The vertical axis of a small dispensing robot hangs from a carriage that runs along a beam. This part joins the axis housing to the carriage's tongue.

Datum: the tongue's underside at the housing's rear face, mid-width. y points rearward, z up.

- Tongue, 6 mm thick: 5.5 mm holes at x ±11 and ±33, reamed 4.02 mm holes at x ±22, all at y 8.
- Housing wall, 6 mm thick: M5 threads at x ±35, z -25 and -59; reamed 4.02 mm holes at x ±35, z -42.
- The beam's fixed cover stands at y 18 and must never be touched.
- The head is 90 mm wide.
- Hanging weight is 90 N, at most 115 mm ahead of y 8. Hitting an end stop adds 420 N sideways, about 70 mm ahead.
- The housing must return to the same place after removal.
- 300 a year, indoors.

Everything depends on an 18 mm gap. A block 16 mm thick leaves 2 mm to the beam's cover, so the four M5 screws into the housing must not stand proud. Their counterbores are 5.5 mm deep for 5 mm heads.

The block is 90 mm wide, like the head, and 69 mm high, which leaves 10 mm below the lower screws. It is milled from 6061-T6 and anodised, with the fits masked.

Four M5 threads, 12 mm deep, take the tongue's screws from above. About the rear edge, 8 mm behind the screws, tipping is 90 N x 123 mm = 11 N m. That makes 1,400 N, or some 350 N a screw.

Two 4 mm dowels are pressed 5 mm into each joint, so the housing returns to its place. At an end stop, the top pair could carry the twist without any friction: 420 x 70 / 44 = 670 N each, about 53 MPa in shear.

The part in build123d (millimetres):

```python
"""Z mount. Origin in the middle of the lower front edge, 69 mm below the tongue's underside.

BEAM_Z, MOUNT_Z and the heights in MOUNT_SCREWS and MOUNT_DOWELS count from the floor the robot stands on.
"""

from build123d import *

PITCH = {3: 0.5, 4: 0.7, 5: 0.8, 6: 1.0}
CLEAR = {3: 3.4, 4: 4.5, 5: 5.5, 6: 6.6}
CAP_BORE = {3: 6.0, 4: 7.5, 5: 9.5, 6: 11.0}
PRESS = 0.02
DOWEL_D = 4
DOWEL_IN = 5
LEAD_IN = 0.5
RAIL_15 = dict(w=15, h=10, waist=12.6, pitch=40, screw=3, hole=3.5, bore=6, sink=4.5, top=16, gap=4, block_w=32, block_l=42.1, steel_l=26.7, along=20, across=25, deep=4)
BEAM_Z = 366
BOX_SEAT = 50
HEAD_W = 90
CARRIAGE_Z = BEAM_Z + BOX_SEAT + RAIL_15["top"]
CARRIAGE_T = 13
TONGUE_T = 6
MOUNT_T, MOUNT_Z, MOUNT_TOP_SCREWS, MOUNT_SCREWS = 16, 370, (-33, -11, 11, 33), [(u, z) for u in (-35, 35) for z in (380, 414)]
MOUNT_TOP_DOWELS, MOUNT_DOWELS = (-22, 22), [(-35, 397), (35, 397)]
UP, DOWN, LEFT, RIGHT, FRONT, REAR = (0, 0, 1), (0, 0, -1), (-1, 0, 0), (1, 0, 0), (0, -1, 0), (0, 1, 0)
CUT = Mode.SUBTRACT
TURNS = {UP: (0, 0, 0), DOWN: (180, 0, 0), RIGHT: (0, 90, 0), LEFT: (0, -90, 0), REAR: (-90, 0, 0), FRONT: (90, 0, 0)}


def on(side, level, spots):
    """Places on the face that looks to that side; a spot is the two other coordinates, in the order x, y, z."""
    axis = [abs(v) for v in side].index(1)
    return [Location((*spot[:axis], level, *spot[axis:]), TURNS[side]) for spot in spots]


def about(centre, spots):
    return [(centre[0] + a, centre[1] + b) for a, b in spots]


def slab(x, y, z, mode=Mode.ADD):
    """A block between two x, two y and two z."""
    with Locations((min(x), min(y), min(z))):
        Box(abs(x[1] - x[0]), abs(y[1] - y[0]), abs(z[1] - z[0]), align=Align.MIN, mode=mode)


def span(size):
    return -size / 2, size / 2


def boss(d, z0, z1, places=(Location(),), mode=Mode.ADD):
    with Locations(*[place * Pos(0, 0, (z0 + z1) / 2) for place in places]):
        Cylinder(d / 2, abs(z1 - z0), mode=mode)


def drilled(places, d, depth):
    boss(d, -depth, 0, places, CUT)


def tapped(places, size, depth, blind=True):
    """A thread at its major diameter; a blind one is drilled three pitches deeper."""
    drilled(places, size, depth)
    if blind:
        drilled(places, size - PITCH[size], depth + 3 * PITCH[size])


def counterbored(places, size, depth, sink=None):
    drilled(places, CLEAR[size], depth)
    drilled(places, CAP_BORE[size], sink or sunk(size))


def sunk(size):
    """Depth of a counterbore that hides a socket head."""
    return size + 0.2


def coned(places, d, mouth):
    with Locations(*places):
        Cone(d / 2, mouth / 2, (mouth - d) / 2, align=(Align.CENTER, Align.CENTER, Align.MAX), mode=CUT)


def seat(places, d, depth, lead=LEAD_IN):
    """A bore that locates something, with its lead-in."""
    drilled(places, d, depth)
    coned(places, d, d + 2 * lead)


def dowel_seats(places):
    seat(places, DOWEL_D - PRESS, DOWEL_IN)


MOUNT_SINK = 5.5
MOUNT_TOP = CARRIAGE_Z + CARRIAGE_T - TONGUE_T
MOUNT_PINS = on(UP, MOUNT_TOP - MOUNT_Z, [(u, MOUNT_T / 2) for u in MOUNT_TOP_DOWELS]), on(FRONT, 0, about((0, -MOUNT_Z), MOUNT_DOWELS))

high = MOUNT_TOP - MOUNT_Z
with BuildPart() as mount:
    slab(span(HEAD_W), (0, MOUNT_T), (0, high))
    counterbored(on(REAR, MOUNT_T, about((0, -MOUNT_Z), MOUNT_SCREWS)), 5, MOUNT_T, MOUNT_SINK)
    tapped(on(UP, high, [(u, MOUNT_T / 2) for u in MOUNT_TOP_SCREWS]), 5, 12)
    for places in MOUNT_PINS:
        dowel_seats(places)

result = mount.part
```
